- Rear cover of a robot's tilting touch-screen head. Datum: centre of the glass face; x across, y up, z forward.
- Front frame: 334 × 244 mm rounded oval, rear edge at z = −24.
- Inner metal frame: rear face at z = −15. Screws, 2.9 mm, go forward through it at (±100, ±96).
- Tilt axis: along x, at y = −67, z = −62. The head tilts from upright to 45 degrees face-up.
- The neck comes up from below to that axis: 40 mm in diameter at its cover, and a fixed fork 36 mm wide with a 21 mm radius round the axis.
- A gear of 46 mm diameter sits on the axis, 27 to 36 mm to one side.
- Room: nothing beyond z = −95, or it meets the hood behind.
- Seen by staff and guests, and wiped daily. 4,000 a year.

Most of the head is thin, but the gear reaches back to z = −85, past a slim shell. So the cover is a shallow dome that ends at z = −74, with a local barrel round the tilt axis that goes to z = −92. That clears the gear by about 4 mm, and the rest stays light.

The neck stands still while the head tilts, so a slot runs from the lower edge to just above the axis. It is 43 mm wide at its narrowest, 1.5 mm more on each side than the neck's cover.

The material is ABS, 2.4 mm thick, injection moulded, as the dome, barrel and bosses all draw to the rear. The slot's two sides would scuff if they ran straight along the draw, with no draft. So each leans out 0.75 degrees toward the rear, which widens the slot from 43 mm at the front edge to about 45 mm at the back of the barrel. Four bosses reach forward to the metal frame. Their screws sit in deep 6.4 mm wells and clamp cover, metal frame and front together, so none shows from the front. The lower edge has no sound holes, which would lie across the draw and have to be drilled afterwards. They would serve nothing, as the head holds no speaker or microphone: the speakers sit in the body below it.

The part in FreeCAD (millimetres):

```python
"""Head back."""

import math

import FreeCAD as App
import Part
from FreeCAD import Vector

SHEET = 3.04
SKIN = 2.4
ROOT = 0.75  # radius at the roots of ribs and bosses; inside corners between walls have half the wall
DRAFT = math.tan(math.radians(0.75))
CLEAR = {3: 3.4, 4: 4.5, 5: 5.5, 6: 6.6}  # ISO 273 clearance holes
SIDES = (1, -1)
HEAD, HEAD_FULL, HEAD_SEAM, PIVOT_V, PIVOT_S = (167, 122), 3.2, 24, -67, -62
HEAD_SCREWS = [(s * 100, t * 96) for s in SIDES for t in SIDES]
FRAME_S = -12
NECK_R = 20
X, Y, Z = Vector(1, 0, 0), Vector(0, 1, 0), Vector(0, 0, 1)


def rod(at, way, length, d, taper=0.0):
    """A round bar from at along way; taper widens it as it goes."""
    if taper:
        return Part.makeCone(d / 2, d / 2 + taper * length, length, Vector(*at), way)
    return Part.makeCylinder(d / 2, length, Vector(*at), way)


def along_x(outline, x0=-300, x1=300):
    """A side outline, as (y, z) corners, drawn out across the robot."""
    points = [Vector(x0, y, z) for y, z in outline]
    return Part.Face(Part.makePolygon(points + points[:1])).extrude(X * (x1 - x0))


def inside_corners(part, turn=30):
    """The edges along which two faces of a part meet in an inside corner of so many degrees or more."""
    corners = []
    for edge in part.Edges:
        faces = part.ancestorsOfType(edge, Part.Face)
        if len(faces) != 2:
            continue
        point = edge.valueAt((edge.FirstParameter + edge.LastParameter) / 2)
        a, b = (face.normalAt(*face.Surface.parameter(point)) for face in faces)
        # across an inside corner, the line between the two normals runs into the material
        if a.getAngle(b) > math.radians(turn) and part.isInside(point + (a - b) * 0.05, 1e-6, False):
            corners.append(edge)
    return corners


def steps(a, b, count):
    return [a + (b - a) * k / count for k in range(count + 1)]


def bow(half, depth, n, count=24):
    """Points of half a superellipse, from (half, 0) over (0, depth)."""
    points = []
    for angle in steps(0, math.pi, count):
        c, s = math.cos(angle), abs(math.sin(angle))
        r = (abs(c) ** n + s ** n) ** (-1 / n)
        points.append((half * r * c, depth * r * s))
    return points


def spline(points, way):
    """A smooth edge through points; it leaves along way and comes back against it."""
    start, end = (way * (s * (points[1] - points[0]).Length) for s in SIDES)
    curve = Part.BSplineCurve()
    curve.interpolate(Points=points, Parameters=[float(k) for k in range(len(points))],
                      InitialTangent=start, FinalTangent=end)
    return curve.toShape()


def oval(size, n):
    """Outline of a full oval as a function of inset and height."""
    def outline(inset, z):
        points = bow(size[0] - inset, size[1] - inset, n)
        return Part.Wire([spline([Vector(u, s * v, z) for u, v in points], Y * s) for s in SIDES])
    return outline


def rounding(start, end, count=5):
    """Stations (inset, z) of a quarter ellipse that leaves start level and meets end all but upright."""
    last = math.radians(84)
    return [(start[0] + (end[0] - start[0]) * math.sin(a) / math.sin(last),
             start[1] + (end[1] - start[1]) * (1 - math.cos(a)) / (1 - math.cos(last)))
            for a in steps(0, last, count)]


def swept(outline, curve, end=None):
    """A section carried round an outline. It passes smoothly through the stations (inset, z) of curve,
    then straight to end. Flat faces close it at its first and last station."""
    faces = Part.makeLoft([outline(*s) for s in curve], False, False, False, 8).Faces
    if end:
        faces += Part.makeLoft([outline(*curve[-1]), outline(*end)], False, True).Faces
    faces += [Part.Face(outline(*curve[0])), Part.Face(outline(*(end or curve[-1])))]
    shell = Part.Compound(faces)
    shell.sewShape()
    return Part.makeSolid(shell)


head_outline = oval(HEAD, HEAD_FULL)


def head_back_body(inset):
    stations = [(0.8, -HEAD_SEAM - 0.2, 1, 0), (4, -36, 0.95, 0.35), (13, -47, 0.7, 0.75), (28, -58, 0.45, 0.9),
                (46, -65, 0.3, 0.96), (66, -70, 0.15, 1), (88, -73, 0.06, 1), (108, -74, 0, 1)]
    dome = swept(head_outline, [(u + inset * across, z + inset * up) for u, z, across, up in stations][::-1],
                 (0.7 + inset, 1 - HEAD_SEAM) if inset else None)
    barrel = swept(oval((60, 31), 3.5), rounding((25, PIVOT_S - 30 + inset), (inset + 0.6, PIVOT_S - 3), 6),
                   (inset, -44))
    return dome.fuse(barrel.translated(Y * PIVOT_V))


def neck_slot():
    """Room for the neck; its sides lean out toward the rear for draft."""
    near, far = (NECK_R + 1.5 - (z + HEAD_SEAM) * DRAFT for z in (0, -120))
    plan = Part.makePolygon([Vector(-near, -140, 0), Vector(near, -140, 0), Vector(far, -140, -120),
                             Vector(-far, -140, -120), Vector(-near, -140, 0)])
    side = along_x([(-135, -20), (-135, -100), (PIVOT_V + 3, -100), (PIVOT_V + 2, -20)])
    return side.common(Part.Face(plan).extrude(Y * 100))


def head_back_moulding():
    floor = FRAME_S - SHEET
    back = head_back_body(0).cut(head_back_body(SKIN))
    back = back.makeFillet(SKIN / 2, inside_corners(back))
    middle = head_back_body(SKIN / 2)
    bosses = [rod((x, y, floor), -Z, 50, 10.4, DRAFT).cut(rod((x, y, -30), -Z, 50, 16).cut(middle))
              for x, y in HEAD_SCREWS]
    back = back.fuse(bosses).removeSplitter()
    back = back.makeFillet(ROOT, inside_corners(back))
    back = back.cut([rod((x, y, floor - 2.2), -Z, 60, 6.4, DRAFT) for x, y in HEAD_SCREWS] + [neck_slot()])
    return back.cut([rod((x, y, floor), -Z, 3, CLEAR[3]) for x, y in HEAD_SCREWS])


result = head_back_moulding()
Part.show(result)
```
